Close the ends of a small electronics box on a drone, and let its leads and a memory card through. Each box has two ends, so 600 a year; one design should serve both.

The box is an aluminium shell, 48 mm wide and 19 mm high outside. From the middle of its lower edge, M2 threads 5 mm deep lie at 21 mm to each side, at heights of 3 and 16 mm. The circuit board's top face is 7.6 mm up. Plugs, leads and the card need a space 34 mm wide and 6 mm high directly above it.

At one end a frame 3 mm high stands only 2.7 mm from the shell, so nothing may stick out farther than that. It sees dry weather and handling by gloved fingers.

The tight end decides the thickness. A 2 mm plate with flush screws leaves 0.7 mm to the frame, where raised heads would foul it. An M2 countersink is 1.1 mm deep, so 0.9 mm of straight hole remains under the head.

It is a flat shape with one window, so it is cut by laser from 5052 sheet and then countersunk. The outline matches the shell at 48 x 19 mm, with 1 mm corners.

The window is 34 x 6 mm and starts level with the board's top face, so plugs and card go straight in. It ends 1.8 mm short of the countersinks sideways. The plate is symmetrical left to right, and the same piece fits either end of the box.

The part in build123d (millimetres):

```python
"""Control box end."""

from build123d import *

CLEAR = {2: 2.2, 2.5: 2.7, 3: 3.2}          # close clearance holes
SUNK = 2.24                                 # a countersunk head, in screw diameters
BOARD_T = 1.6
BOX = (41, 48, 19)
BOX_PORT = 3
BOX_WINDOW = (34, 6)
END_PLATE = 2


def box_ports():
    return [(sy * (BOX[1] / 2 - BOX_PORT), BOX[2] / 2 + sz * (BOX[2] / 2 - BOX_PORT)) for sy in (-1, 1) for sz in (-1, 1)]


with BuildPart() as end:
    with BuildSketch():
        RectangleRounded(BOX[1], BOX[2], 1, align=(Align.CENTER, Align.MIN))
        with Locations((0, 2 * BOX_PORT + BOARD_T)):
            RectangleRounded(*BOX_WINDOW, 1, align=(Align.CENTER, Align.MIN), mode=Mode.SUBTRACT)
    extrude(amount=END_PLATE)
    with Locations(*[(y, z, END_PLATE) for y, z in box_ports()]):
        CounterSinkHole(CLEAR[2] / 2, SUNK, counter_sink_angle=90)

result = end.part
```
